A drone's hatch is opened in the field for every battery change, and each of its four stainless M4 countersunk screws, 8 mm long and tightened to 0.5 N m, needs a lasting thread under a 1 mm aluminium flange. The flange has a 7.2 mm hole, a 2 mm spacer with a 7.4 mm bore lies on top of it, and the 3 mm ASA hatch lies on the spacer with the screw head flush. The part is put in from below, must not turn or drop out when the screw is removed, and lives outdoors; eighty are needed a year.

The flange alone would hold little more than one turn of an M4 thread, so the thread needs its own body. It is turned from 303 stainless bar, which resists rain. Dry, it could gall and seize on the stainless screw, so once the adhesive has cured the thread gets a smear of anti-seize grease that is safe on ASA, renewed whenever the screw starts to run dry.

A base 14 mm across and 2 mm thick is bonded under the flange. Tightening pulls it up against the sheet, so the adhesive, which also holds it while the screw is out, then only resists turning: 0.5 N m over the 113 mm² ring at 5.3 mm mean radius is about 0.8 MPa.

A 7 mm barrel passes the 7.2 mm hole and rises 2 mm, which is 1 mm into the spacer. It centres the part, and it stops 1 mm below the hatch so that the screw clamps the spacer. The M4 thread is 4 mm long in all. The 8 mm screw ends level with the base's underside, so the whole thread is used. Both outer ends have 0.4 mm chamfers.

CAD program (CadQuery, mm):

```python
"""Nut plate. Its base is bonded under the hatch's bed, and its barrel reaches up into the spacer."""

import cadquery as cq

WALL = 1
HATCH_GAP = 2
NUT_BASE_D, NUT_BASE_T, NUT_BARREL_D, NUT_EDGE, NUT_THREAD = 14, 2, 7, 0.4, 4
NUT_BARREL_H = WALL + HATCH_GAP / 2

nut = (
    cq.Workplane("XY")
    .circle(NUT_BASE_D / 2)
    .extrude(-NUT_BASE_T)
    .faces(">Z")
    .workplane()
    .circle(NUT_BARREL_D / 2)
    .extrude(NUT_BARREL_H)
    .faces("<Z or >Z")
    .edges()
    .chamfer(NUT_EDGE)
    .faces(">Z")
    .workplane()
    .hole(NUT_THREAD)  # tapped M4
)

result = nut
```
